Design the lower skin of a drone's right wing, between the root fitting and the end rib. Measure from the leading edge and from the skin's root end.

- Outer shape: four-digit aerofoil, chord 285 mm, 18.5% thick, 3.5% camber at 40% of the chord, trailing edge 1 mm thick, constant along the span.
- Span available: 791 mm. It is bonded to the root spigot, ribs up to 143 mm apart, two spars 99 mm apart, a nose strip, the end rib and, round the servo opening, the servo's frame.
- It meets the upper skin at the leading edge.
- The aileron hinge lies 220 mm behind the leading edge and 6 mm above the chord line. The aileron's round nose, 12.2 mm in radius, turns about it, and the skin must cover the front of it.
- A servo cover, 57 × 49 mm with the long side along the chord, lies flush in the skin, centred 140 mm back and 325 mm out. It must lift off.
- Worst loads: 0.7 kPa of air pressure, and 1.4 N/mm of shear from torsion.
- Outdoors, up to 60 °C. Twelve a year.

Because the section is constant, the skin curves in one direction only, and a flat sheet can take that shape. I use 0.8 mm birch plywood, laser-cut flat, bent hot and painted. No closed mould is needed.

The skin starts at the leading edge, where it meets the upper one, so neither sheet has to wrap right round the tight nose. It ends 216 mm back, 4 mm ahead of the hinge axis. There it covers the front of the aileron's nose with about 0.9 mm of air between them.

The servo opening is 59 × 51 mm, which leaves 1 mm all round the cover. Its corners have a 3 mm radius, since a sharp corner would start a split in thin plywood.

How flush the cover lies depends on the servo bay, which is part of the servo's frame. With the servo's axis 14.8 mm below the hinge axis, the cover's outer face would stand 1.3 to 1.7 mm proud of the skin. So I ask the frame's designer to set the bay 1.5 mm deeper into the wing, with that axis 13.3 mm below the hinge. The flat cover then lies within 0.2 mm of the curved skin. The opening is the same at either depth.

The torsion shear is 1.4 / 0.8 = 1.8 MPa, which is low. Beside the servo opening only 99 − 59 = 40 mm of sheet is left between the spars, so there it averages 1.4 × 99 / (40 × 0.8) = 4.3 MPa. Birch plywood bears about 9 MPa, so that holds too. What the sheet needs is support against buckling, and the ribs and spars give that.

The part in build123d (millimetres):

```python
"""Right bottom skin, in its place on the standing aircraft: x forward, y to the left, z up, with the nose 2.7 degrees up.

The origin is on the floor, midway between the main wheels. As make(-1) builds it, before it is placed, the leading edge
is at x = 85 and the root end at y = 395.45.
"""

import math
from build123d import *

GLUE = 0.1  # bond line
WING_FOIL = (0.185, 0.035)  # thickness and camber, as shares of the chord
WING_LE, WING_CHORD, WING_Z, WING_WALL = 85, 285, -6, 0.8
NACELLE_Y, NACELLE_W, NACELLE_GAP = 1010, 88, 3
PANEL_Y = 172
PANEL_END = NACELLE_Y - NACELLE_W / 2 - NACELLE_GAP
TAIL_Z = -46
FIN_Y = 394
RUDDER_X = -1064
RUDDER_LEAN = 3.4
AILERON_X = -135
AILERON_Z = 0
AILERON_LIP = 4
AILERON_HORN_Y = 480
ELEVATOR_X = -1010
ELEVATOR_HORN_Y = 140
RUDDER_HORN_Z = 22
RUDDER_SET = 15
COVER = (57, 49, 1.5)
COVER_AT = (-7, -17)
COVER_Z = 5.5
LINKS = {  # servo: x, z and lean of its bay; seat: height of the horn's foot; set: angle as drawn; throw: to each side of neutral
    "aileron": dict(servo=(87, 13.3, -4), seat=10, set=0, throw=20, rod=65, screw=25),  # at 13.3 the servo's cover lies flush in the skin
    "elevator": dict(servo=(72, 2.5, 0), seat=4, set=0, throw=30, rod=50, screw=16),
    "rudder": dict(servo=(110, 3.5, 0), seat=3, set=RUDDER_SET, throw=25, rod=90, screw=13)}
WHEEL_D = 75
MAIN_AXLE, NOSE_AXLE = (-187, -523), (496, -555)
STANCE_PITCH = math.degrees(math.atan2(MAIN_AXLE[1] - NOSE_AXLE[1], NOSE_AXLE[0] - MAIN_AXLE[0]))
STANCE = Pos(0, 0, WHEEL_D / 2) * Rot(0, -STANCE_PITCH, 0) * Pos(0, 0, -MAIN_AXLE[1]) * Pos(-MAIN_AXLE[0], 0, 0)
X, Y, Z = Vector(1, 0, 0), Vector(0, 1, 0), Vector(0, 0, 1)
CUT = Mode.SUBTRACT


def frame_at(at, z, x=None):
    return Location(Plane(at, z_dir=z) if x is None else Plane(at, x_dir=x, z_dir=z))


def point(place, *at):
    return (place * Pos(*at)).position


def area(xs, ys, mode=Mode.ADD, r=0):
    with Locations((sum(xs) / 2, sum(ys) / 2)):
        sizes = abs(xs[1] - xs[0]), abs(ys[1] - ys[0])
        return RectangleRounded(*sizes, r, mode=mode) if r else Rectangle(*sizes, mode=mode)


def about(middle, size):
    return middle - size / 2, middle + size / 2


def handed(part, side, lying=Location()):
    """The left piece (side 1) or its mirror image (-1). lying: a move made before the mirroring; none here."""
    with BuildPart() as p:
        add(part.moved(lying))
        if side < 0:
            mirror(about=Plane.XZ, mode=Mode.REPLACE)
    return p.part


def mirrored(place, across=Y):
    """The right-hand place for a left-hand one; across is the piece's own axis that the mirror turns round."""
    p = Plane(place)
    origin, x, z = (Vector(v.X, -v.Y, v.Z) for v in (p.origin, p.x_dir, p.z_dir))
    return frame_at(origin, -z if across == Z else z, -x if across == X else x)


HINGES = {"aileron": frame_at((AILERON_X, AILERON_HORN_Y, AILERON_Z), -Z, X),
          "elevator": frame_at((ELEVATOR_X, ELEVATOR_HORN_Y, TAIL_Z), -Z, X),
          "rudder": Pos(RUDDER_X, FIN_Y, TAIL_Z) * Rot(0, -RUDDER_LEAN, 0) * frame_at((0, 0, RUDDER_HORN_Z - TAIL_Z), -Y, X)}
BAYS = {name: HINGES[name] * Pos(link["servo"][0], 0, link["servo"][1]) * Rot(0, link["servo"][2], 0) for name, link in LINKS.items()}


def curve(points):
    return Edge.make_spline(points, parameters=list(range(len(points))))


def closed(*edges):
    """A wire of curves, each joined to the next by a line where their ends lie apart."""
    links = [[a, Edge.make_line(a @ 1, b @ 0)] if (a @ 1 - b @ 0).length > 1e-6 else [a] for a, b in zip(edges, edges[1:] + edges[:1])]
    return Wire([e for link in links for e in link])


def foil_point(u, up, chord, foil, edge=1.2):
    """A point of a NACA four-digit section at u of the chord, whose trailing edge is 2 x edge thick."""
    thick, camber = foil
    half = 5 * thick * (0.2969 * math.sqrt(u) - 0.126 * u - 0.3516 * u ** 2 + 0.2843 * u ** 3 - 0.1036 * u ** 4)
    mean = camber * (1 - ((u - 0.4) / (0.4 if u < 0.4 else 0.6)) ** 2)
    return Vector(-u * chord, 0, (mean + up * half) * chord + up * edge * u)


def foil_curve(nose, chord, foil, up, wall=0.0, last=1.0, edge=1.2, count=14):
    """The upper or lower side from the nose to last of the chord, wall under the skin."""
    points = [Vector(-wall, 0, 0)]
    for k in range(1, count + 1):
        u = last * (k / count) ** 2
        way = (foil_point(u + 1e-4, up, chord, foil, edge) - foil_point(u - 1e-4, up, chord, foil, edge)).normalized()
        points.append(foil_point(u, up, chord, foil, edge) + Vector(-way.Z, 0, way.X) * up * wall)
    return [p + Vector(nose) for p in points]


def skin_wire(nose, chord, up, wall, last, edge):
    outer, inner = (foil_curve(nose, chord, WING_FOIL, up, w, last, edge) for w in (0, wall))
    return closed(curve(outer), curve(inner[::-1]))


SKIN_L = PANEL_END - PANEL_Y - GLUE
SKIN = Pos(0, PANEL_END - SKIN_L / 2, WING_Z)
SKIN_LAST = (WING_LE - AILERON_X - AILERON_LIP) / WING_CHORD


def wing_skin(up):
    return Solid.make_loft([skin_wire((WING_LE, y, 0), WING_CHORD, up, WING_WALL, SKIN_LAST, 0.5) for y in about(0, SKIN_L)])


def skin_window():
    """Middle and size of the opening for the aileron servo's cover."""
    middle = point(SKIN.inverse() * BAYS["aileron"], *COVER_AT, COVER_Z + 1)
    return (middle.X, middle.Y), (COVER[0] + 2, COVER[1] + 2)


def make_bottom_skin(side=1):
    (x, y), (length, width) = skin_window()
    with BuildPart() as p:
        add(wing_skin(-1))
        with BuildSketch():
            area(about(x, length), about(y, width), r=3)
        extrude(amount=-40, mode=CUT)
    return handed(p.part, side)


make = make_bottom_skin
place = SKIN

result = STANCE * mirrored(place) * make(-1)
```
